A small robot has a thin plastic body whose flat deck carries a computer and a camera. This post passes their load to the metal chassis without squeezing the plastic. Heights are in mm from the chassis' top face.

1. Below: the chassis, with a 4.5 mm hole for an M4 screw that enters up to 8 mm, tightened to 1.6 N m before the body goes on.
2. The deck: underside at 52.3, top at 54.3, with a 7.5 mm hole.
3. A rubber washer, 7 x 12 x 2, sits under the deck and must be squeezed by 0.4.
4. Above: metal fittings rest at 54.3, held by an M4 screw or stud up to 8.1 mm deep, tightened to 1.2 N m.
5. Load: 370 N down or 210 N up when someone leans on a corner of the computer.
6. Dry indoor use; 400 a year.

The metal fittings must tighten on metal, so the post itself has to reach the deck's top face. I make it 54.34 mm long from 10 mm hexagon bar in 6061-T6, and turn the last 3.6 mm down to a 7 mm spigot. The spigot passes through the deck with 0.25 mm of play all round. Its shoulder leaves 1.6 mm under the plastic, which squeezes the 2 mm washer by 0.4.

The hexagon takes a spanner while the lower screw is tightened. The body then covers it, and the lower joint, at 1.6 N m, keeps the post from turning while the fittings above are tightened to 1.2 N m. Both ends are tapped M4, 10 mm deep, so neither screw bottoms.

The spigot's end is the weakest section: its 0.3 mm chamfer leaves a 6.4 mm round, which less the 4 mm thread is 19.6 mm². A screw at 1.2 N m pulls about 1,500 N, or 77 MPa, and the 370 N lean adds 19 MPa. Facing the end and turning the spigot in one chucking keeps the shoulder's height true to the end face.

CAD program (FreeCAD, mm):

```python
"""Deck pillar."""

import FreeCAD as App
import Part
from FreeCAD import Vector
import math

HEAVY = 2.66
CHASSIS_T = HEAVY
M3 = 3
M4 = 4
PITCH = {M3: 0.5, M4: 0.7}
DECK_Z = 130
WALL = 2
CHASSIS_Z = 73
CHASSIS_TOP = CHASSIS_Z + CHASSIS_T
SPIGOT_D = 7
SPIGOT_LEAD = 0.3
CUSHION_T, CUSHION_SQUEEZE = 2, 0.4  # rubber washer on each pillar's shoulder; it takes up 0.2 of the formed wall's scatter either way
SHOULDER_Z = DECK_Z - WALL - CUSHION_T + CUSHION_SQUEEZE
DECK_PILLAR = (10, DECK_Z - CHASSIS_TOP, M4, 10)  # across flats, length, thread and its depth
DECK_SPIGOT = DECK_Z - SHOULDER_Z


def pillar(across, length, thread, depth, spigot=0):
    """A length of hexagon bar, tapped at both ends; the upper one may be turned down to a spigot."""
    corner = across / 2 / math.cos(math.radians(30))
    points = [Vector(corner * math.cos(math.radians(a)), corner * math.sin(math.radians(a)), 0) for a in range(0, 360, 60)]
    hexagon = Part.Face(Part.makePolygon(points + points[:1]))
    bar = hexagon.extrude(Vector(0, 0, length - spigot))
    if spigot:
        bar = bar.fuse(Part.makeCylinder(SPIGOT_D / 2, spigot, Vector(0, 0, length - spigot))).removeSplitter()
        rim = max(bar.Edges, key=lambda e: e.CenterOfMass.z)
        bar = bar.makeChamfer(SPIGOT_LEAD, [rim])
    for z, way in ((0, 1), (length, -1)):
        core = (thread - PITCH[thread]) / 2
        floor = depth + 2 * PITCH[thread] + 1
        axis = Vector(0, 0, way)
        hole = Part.makeCylinder(thread / 2, depth, Vector(0, 0, z), axis)
        hole = hole.fuse(Part.makeCylinder(core, floor - depth, Vector(0, 0, z + way * depth), axis))
        hole = hole.fuse(Part.makeCone(core, 0, 0.6 * core, Vector(0, 0, z + way * floor), axis))
        bar = bar.cut(hole)
    return bar.removeSplitter()


result = pillar(*DECK_PILLAR, DECK_SPIGOT)
Part.show(result)
```
